This is the bendable core of the ring finger in a child's passive prosthetic hand: a parent bends the finger, and it should stay.

Datum is the wrist's middle; forward is toward the fingertips, and sideways is toward the little finger. You are moulded into a plastic palm plate, 4 mm thick, centred on height 0, which ends 28 mm forward. The finger's middle then runs through these points (forward, sideways, down): 45, 7.5, -1; 61.5, 9.3, 3.5; 68.5, 10.1, 7.5; end joint 74.5, 11, 13; tip 79.5, 12.3, 25. You lie inside soft foam, which is at least 6.5 mm across as far as the end joint, under a thin silicone skin.

No rated load passes through the finger, but children tug at it. Nothing sharp may ever work its way out. It must not turn or pull out of the plate. Sweat may get in. 800 a year.

A single wire would end in a point inside the finger. A hairpin doesn't: two legs 3 mm apart run up the finger and join in a round loop, and both cut ends stay buried in the palm plate.

The wire is soft 304 stainless, 1.2 mm thick, which takes a set by hand and doesn't rust. Over both legs it is 4.2 mm wide, so about 1 mm of foam remains on each side.

In the plate the legs start 18 mm forward, which gives 10 mm of hold. Their first 2.5 mm step sideways by 1.2, as a hook against pulling out. Two legs side by side can't turn.

The loop lies just beyond the end joint, so about 11 mm of fingertip stays soft. Bends along the finger have a 6 mm radius, which strains the wire by only a tenth and leaves it ductile for later bending. A wire former makes it in one go.

One need is missed: the wire can still break. Straightened and bent to that radius again and again, it lasts only about fifty to a hundred bends. A broken leg then ends in a sharp point, with only about 1 mm of foam and the thin skin over it. The hand's instructions therefore tell parents to bend the fingers seldom and in wide curves, and to take the hand out of use at once when a finger bends more easily than before, as it does when one leg has gone, or when a point can be felt.

That makes an injury less likely, but doesn't rule it out. No other core surely would: any wire that takes a set by hand breaks in the end, its point could pierce a sleeve too, and foam alone doesn't stay bent. So the lead engineer must choose before the hand is made: accept this risk with those instructions, or leave the wires out and give up fingers that stay as they are bent.

CAD program (CadQuery, mm):

```python
"""Ring wire. Origin in the wrist's middle; fingers toward -X, little finger toward -Y, back of the hand toward +Z."""

import math
import cadquery as cq

DIGIT = [(-40, -7.1, 1.5), (-50.5, -8, 0.5), (-61.5, -9.3, -3.5), (-68.5, -10.1, -7.5), (-74.5, -11, -13)]
PALM_FRONT = -28
WIRE_D, WIRE_BEND_R, WIRE_LOOP_R, WIRE_HOOK_R = 1.2, 6, 1.5, 2  # a hairpin in each digit, with both ends hooked in the plate
WIRE_ROOT = (-6.5, 1.2)  # y in the plate, and the hook's offset
WIRE_ROOT_X, WIRE_HOOK_L, WIRE_LEVEL_X = -18, 2.5, PALM_FRONT - 4


def wire_legs():
    """Both legs of a digit's hairpin, from the palm plate along the digit's middle to its end joint; the tip stays soft."""
    knuckle, web, middle_joint, shaft, end_joint = DIGIT
    loop_y = (shaft[1] + 2 * end_joint[1]) / 3  # the loop lies square across the digit
    y, hook = WIRE_ROOT
    line = [
        (WIRE_ROOT_X, y + hook, 0),
        (WIRE_ROOT_X - WIRE_HOOK_L, y, 0),
        (WIRE_LEVEL_X, y, 0),
        ((knuckle[0] + web[0]) / 2, (knuckle[1] + web[1]) / 2, 0),
        middle_joint,
        (shaft[0], loop_y, shaft[2]),
        (end_joint[0], loop_y, end_joint[2]),
    ]
    return [[cq.Vector(px, py + side * WIRE_LOOP_R, pz) for px, py, pz in line] for side in (1, -1)]


def wire_radii(leg):
    return [WIRE_HOOK_R, *[WIRE_BEND_R] * (len(leg) - 3)]


def rounded_polyline(points, radii):
    """Edges of a polyline in space, with an arc at each inner corner."""
    edges, start = [], points[0]
    for before, corner, after, radius in zip(points, points[1:], points[2:], radii):
        d_in, d_out = (corner - before).normalized(), (after - corner).normalized()
        setback = radius * math.tan(d_in.getAngle(d_out) / 2)
        arc_start, arc_end = corner - d_in * setback, corner + d_out * setback
        edges.append(cq.Edge.makeLine(start, arc_start))
        edges.append(cq.Edge.makeTangentArc(arc_start, d_in, arc_end))
        start = arc_end
    edges.append(cq.Edge.makeLine(start, points[-1]))
    return edges


legs = wire_legs()
radii = wire_radii(legs[0])
path = cq.Wire.assembleEdges([
    *rounded_polyline(legs[0], radii),
    cq.Edge.makeTangentArc(legs[0][-1], (legs[0][-1] - legs[0][-2]).normalized(), legs[1][-1]),
    *rounded_polyline(legs[1][::-1], radii[::-1]),
])

result = (
    cq.Workplane(cq.Plane(origin=legs[0][0], normal=legs[0][1] - legs[0][0]))
    .circle(WIRE_D / 2)
    .sweep(path)
)
```
